In an outrunner motor this ring carries the magnets round the stator and links them to the cap that drives the propeller. Heights are from the motor's foot. The 42 magnets form a ring 114.9 mm outside and 110.2 inside, from 17 to 39 mm. The cap's spigot, 114.9 mm across, reaches from 41.5 mm up to a shoulder at 45.5; its first 0.5 mm is chamfered, and 24 slots of 4.8 mm cut it. Below, the fixed base ends at 15 mm. Base and cap are both 120 mm across. Peak torque is 22 N m and top speed 3,000 rpm, in the open air; 800 are needed a year.

The ring has to lead the magnets' flux from pole to pole, so it must be iron: S235, turned with bore and outside in one chucking so that it runs true.

The wall is 2.5 mm, which brings the outside flush with base and cap at 120 mm. Half a pole is 4.1 mm wide; at an assumed 0.8 T in the air gap the wall carries 0.8 × 4.1 / 2.5 = 1.3 T, below saturation.

The 115 mm bore leaves 0.1 mm on the diameter for epoxy at magnets and spigot. At the spigot 22 N m is 383 N. Between the slots and the chamfers there is about 247 × 3.2 = 790 mm² of bond, so the glue sees 0.5 MPa.

At 30 mm long, the ring meets the cap's shoulder and clears the fixed base by 0.5 mm. Edges are broken by 0.3 mm, and paint keeps off rust. The bore is masked, since a coat there would fill the 0.05 mm a side that the epoxy needs; a film of the same epoxy covers the strips of bore that magnets and spigot leave bare.

CAD program (build123d, mm):

```python
"""Rotor ring."""

from build123d import *

MOTOR_D = 120
RING_Z, RING_H, RING_BORE = 15.5, 30, 115


def tube(d, wall, length):
    with BuildPart() as cut:
        with BuildSketch():
            Circle(d / 2)
            Circle(d / 2 - wall, mode=Mode.SUBTRACT)
        extrude(amount=length / 2, both=True)
    return cut.part


with BuildPart() as ring:
    with Locations((0, 0, RING_Z + RING_H / 2)):
        add(tube(MOTOR_D, (MOTOR_D - RING_BORE) / 2, RING_H))
    chamfer(ring.edges().filter_by(GeomType.CIRCLE), 0.3)

result = ring.part
```
